Inside a robot's forearm this shaft brings the drive for the wrist's tilt forward, while a second shaft of 14 mm turns within it. From its front end, a splined pinion (DIN 5480, 25 x 1.25, 18 teeth) plugs 12 mm into it, and it holds the inner shaft's 12 x 21 x 5 bearing at 23 to 28 mm; outside it runs in a 30 x 47 x 9 bearing at 37 to 46 and a 25 x 37 x 7 one at 519 to 526, passes a 27 mm seal lip at 509 to 516, and carries a keyed gear wheel of 25 mm bore at 526 to 551, with a 12 x 18 x 3 seal between the two shafts behind that. It has to pass through a 42 mm bore and carry 15 N m at most, six of its turns tilt the tool once, and a tool 285 mm from the tilt axis should hardly move as the shaft twists; 1,200 a year.

Twist matters here, not strength. I take 42CrMo4 bar, deep-drilled to 17 mm, since no boring bar reaches that far, and turned to 32 mm outside. That leaves 1.5 mm round the inner shaft and 5 mm to the surrounding bore.

At 15 N m the 530 mm between gear wheel and spline twist by 0.0012 rad, with the weaker ends counted in. Divided by six and taken out to 285 mm, that moves the tool by 0.06 mm. The stress is only about 6 MPa in the full 25 mm seat. Under the keyseat, where 1 mm of wall is left over the bore, it is about 20 MPa before the notch at the corners, which 42CrMo4 bears easily.

The outside steps down toward the rear, 32, 27 and 25 mm, so that seal, bearing and wheel each slide on over the smaller seats. A 5 mm key drives the wheel, and a circlip in a groove at its rear face holds it. The front end has a 15 mm long splined socket, so the pinion can be pulled out without tools. Behind it lie the small bearing's 21 mm seat and its circlip groove, and at the rear an 18 mm recess for the seal.

The cutter that shapes the socket's teeth has to run out behind them: their spaces reach 25 mm diameter, and the bore there would have only 22.5. So a groove of 26 mm diameter lies at 15 to 19 mm from the front end; it leaves 1.7 mm of wall, which sees about 8 MPa at 15 N m.

The model, in CadQuery:

```python
"""Outer shaft. Its front end lies at z = -620, and z runs to the rear."""

import math
import cadquery as cq

FOREARM_L = 755
END_BEARING = (70, 100, 20)
SHAFT_BEARING = (25, 37, 7)
OUTER_BEARING, INNER_BEARING = (30, 47, 9), (12, 21, 5)
OUTER_SEAL = (27, 37, 7)
INNER_SEAL = (12, 18, 3)
SHIM = 1
OUTER_SPLINE = (25, 1.25, 18)  # DIN 5480, centred on its flanks: diameter, module, teeth
SPLINE_PLAY = 0.01
REAR_CUP_X = -128
ROLL_X = (-104, -90)
TILT_X = (-78, -69)
WRIST_L = 171
OUTER_SOCKET = (135, 150)
SOCKET_END = 154


def polar(r, angle):
    return (r * math.cos(math.radians(angle)), r * math.sin(math.radians(angle)))


def stepped(z0, outside, bore, lead):
    """The half section of a turned piece from steps (diameter, up to z), with its outer corners chamfered."""
    def side(steps):
        starts = [z0] + [z for _, z in steps]
        return [p for (d, z), start in zip(steps, starts) for p in ((d / 2, start), (d / 2, z))]
    corners, section = side(outside) + side(bore)[::-1], []
    for a, p, b in zip(corners[-1:] + corners, corners, corners[1:] + corners[:1]):
        convex = (p[0] - a[0]) * (b[1] - p[1]) - (p[1] - a[1]) * (b[0] - p[0]) > 0
        size = min(lead, 0.4 * math.dist(a, p), 0.4 * math.dist(p, b))
        if convex and size > 0.25:
            section += [tuple(u + (v - u) * size / math.dist(p, q) for u, v in zip(p, q)) for q in (a, b)]
        else:
            section.append(p)
    return section


def journal(bearing):
    """The diameter of a bearing's seat on its shaft, m5."""
    return bearing[0] + (0.02 if bearing[0] > 30 else 0.012 if bearing[0] > 12 else 0.01)


def splined(spline, play=0):
    """The outline of a spline, with a tooth on +x."""
    d, module, teeth = spline
    middle = d / 2 - 0.55 * module
    flank = [(r, math.degrees((math.pi * middle / teeth / 2 + play - 0.45 * (r - middle)) / r)) for r in (d / 2 - 1.1 * module, d / 2)]
    return [polar(r, 360 * k / teeth + side * a) for k in range(teeth) for side in (-1, 1) for r, a in flank[::-side]]


KEY_GRIP = 0.02  # a P9 keyseat is so much narrower than its key


def keyseat(key):
    """A closed keyseat on the +x side of the shaft."""
    width, length, middle, shaft_d = key
    key_floor = shaft_d / 2 - 0.6 * width
    return (
        cq.Workplane(cq.Plane((key_floor, 0, middle), (0, 0, 1), (1, 0, 0)))
        .slot2D(length, width - KEY_GRIP)
        .extrude(width)
    )


WRIST_FACE = WRIST_L - FOREARM_L
TUBE_END = REAR_CUP_X + END_BEARING[2] + SHIM
NOSE_BEARING_X = (WRIST_FACE + 1, WRIST_FACE + 1 + OUTER_BEARING[2])  # the outer shaft's front bearing
SHAFT_SEAT_X = ROLL_X[1] - 4  # the rear face of the outer shaft's bearing
ROLL_SEAL_X = TUBE_END - 4
OUTER_KEY = (5, 16, SHAFT_SEAT_X + 12, SHAFT_BEARING[0])  # DIN 6885 A, square: width, length, middle, shaft diameter
OUTER_GROOVE = (23.9, TILT_X[1], 1.3)  # DIN 471: diameter, from, width
OUTER_TUBE = (32, 17)
OUTER_END = TILT_X[1] + 4
OUTER_SPLINE_X = [x - FOREARM_L for x in OUTER_SOCKET]
INNER_BEARING_X = (SOCKET_END + 4 - FOREARM_L, SOCKET_END + 4 + INNER_BEARING[2] - FOREARM_L)
SOCKET_GROOVE = (22, INNER_BEARING_X[0] - 1.1, 1.1)  # DIN 472: diameter, from, width
RUNOUT_GROOVE = (26, OUTER_SPLINE_X[1], SOCKET_END - OUTER_SOCKET[1])  # for the cutter that shapes the socket's teeth: diameter, from, width
OUTER_SECTION = stepped(
    OUTER_SPLINE_X[0],
    [
        (OUTER_BEARING[0] - 0.6, NOSE_BEARING_X[0] - 1),
        (journal(OUTER_BEARING), NOSE_BEARING_X[1]),
        (OUTER_TUBE[0], ROLL_SEAL_X - 6),
        (OUTER_SEAL[0], SHAFT_SEAT_X - SHAFT_BEARING[2]),
        (journal(SHAFT_BEARING), OUTER_END),
    ],
    [
        (OUTER_SPLINE[0] - 2 * OUTER_SPLINE[1], SOCKET_END - FOREARM_L),
        (INNER_BEARING[1], INNER_BEARING_X[1]),
        (OUTER_TUBE[1], OUTER_END - INNER_SEAL[2] - 1),
        (INNER_SEAL[1], OUTER_END),
    ],
    lead=0.4,
)


def groove_ring(groove):
    d, z, width = groove
    return cq.Workplane("XY", origin=(0, 0, z)).circle(d).circle(d / 2).extrude(width)


def bore_groove(groove):
    d, z, width = groove
    return cq.Workplane("XY", origin=(0, 0, z)).circle(d / 2).extrude(width)


socket = (
    cq.Workplane("XY", origin=(0, 0, OUTER_SPLINE_X[0]))
    .polyline(splined(OUTER_SPLINE, SPLINE_PLAY))
    .close()
    .extrude(OUTER_SPLINE_X[1] - OUTER_SPLINE_X[0])
)

result = (
    cq.Workplane("XZ")
    .polyline(OUTER_SECTION)
    .close()
    .revolve(360, (0, 0, 0), (0, 1, 0))
    .cut(groove_ring(OUTER_GROOVE))
    .cut(bore_groove(SOCKET_GROOVE))
    .cut(bore_groove(RUNOUT_GROOVE))
    .cut(socket)
    .cut(keyseat(OUTER_KEY))
)
```
